A small U-shaped handle on the front of a rack console folds down so that the cabinet door can shut. Two posts carry it.

- The handle is 6 mm round rod, its legs 100 mm apart. Each leg has a 2.05 mm cross hole 3 mm from its end, and the grip is 26 mm from that hole. The leg ends have a 1 mm chamfer.
- Each post stands on steel sheet, 2.5 mm thick in all, with a 4.5 mm hole reached from behind.
- Folded, the grip must hang close to the sheet without touching it. Swung out, it must stop about 10 degrees above straight out, so that it can lift the screen it is fixed to.
- The handle must stay where it is put.
- The post may stand at most 20 mm proud.
- Pull: 100 N on the handle. Lift: 40 N.
- The posts are touched and seen daily.
- Two per console, 4,000 a year.

One slot does both the guiding and the stopping. The post is 14 mm across and 14.5 mm high. Its slot is 6.2 mm wide for the 6 mm leg and open to the front and below, but shut on the upper side, 3.9 mm from the axis. Swung out, the leg leans on that wall about 11 degrees past straight. Folded, it rests on the slot's floor with the grip about 1.6 mm off the sheet.

A 2 mm cross hole, 10 mm up, takes a slotted spring pin, which grips in the post and brakes the leg. Walls of 3.9 mm remain on both sides.

From the foot, an M4 thread runs up into the slot. It has 5.5 mm of length, all that an M4 x 8 screw reaches through the sheet. Free-cutting brass suits the turning, slotting and tapping, and chrome protects it from hands. Fingers meet the slot's edges daily, and left sharp its lower mouth would come to about 64 degrees: the front and lower edges are broken by 0.2 mm before plating.

CAD program (FreeCAD, mm):

```python
"""Handle post. Z runs from the foot on the sheet out to the front; Y points up."""

import FreeCAD as App
import Part
from FreeCAD import Vector

POST_D = 14
POST_H = 14.5
POST_PIN_Z = 10
POST_SLOT = 6.2
POST_SLOT_Z = 8.6
PIN_D = 2
POST_SLOT_END = 3.9
POST_CHAMFER = 0.3
POST_BREAK = 0.2  # off the slot's front and lower edges, before plating

post = Part.makeCylinder(POST_D / 2, POST_H)
post = post.makeChamfer(
    POST_CHAMFER, [e for e in post.Edges if isinstance(e.Curve, Part.Circle)]
)

r = POST_SLOT / 2
slot_top = POST_H + POST_SLOT
top_left = Vector(-r, POST_SLOT_END, slot_top)
left = Vector(-r, POST_SLOT_END, POST_SLOT_Z)
bottom = Vector(0, POST_SLOT_END, POST_SLOT_Z - r)
right = Vector(r, POST_SLOT_END, POST_SLOT_Z)
top_right = Vector(r, POST_SLOT_END, slot_top)
slot_wire = Part.Wire(
    [
        Part.LineSegment(top_left, left).toShape(),
        Part.Arc(left, bottom, right).toShape(),
        Part.LineSegment(right, top_right).toShape(),
        Part.LineSegment(top_right, top_left).toShape(),
    ]
)
slot = Part.Face(slot_wire).extrude(Vector(0, -POST_D, 0))
bore = Part.makeCylinder(4 / 2, POST_SLOT_Z)
pin_hole = Part.makeCylinder(
    PIN_D / 2, 2 * POST_D, Vector(-POST_D, 0, POST_PIN_Z), Vector(1, 0, 0)
)

# The slot's edges on the post's round side, and a flare that breaks those on its front
body = post.cut(slot)
lower_mouth = [
    e
    for e in body.Edges
    if e.CenterOfMass.y < -POST_D / 4 and e.CenterOfMass.z < POST_H - 2 * POST_CHAMFER
]
flare = Part.makeBox(
    POST_SLOT + 2 * POST_BREAK,
    POST_D,
    2 * POST_BREAK,
    Vector(
        -POST_SLOT / 2 - POST_BREAK,
        POST_SLOT_END + POST_BREAK - POST_D,
        POST_H - POST_BREAK,
    ),
)
flare = flare.makeChamfer(
    POST_BREAK, [e for e in flare.Edges if e.CenterOfMass.z < POST_H - POST_BREAK / 2]
)

result = (
    body.makeChamfer(POST_BREAK, lower_mouth)
    .cut(flare)
    .cut(bore)
    .cut(pin_hole)
    .removeSplitter()
)
Part.show(result)
```
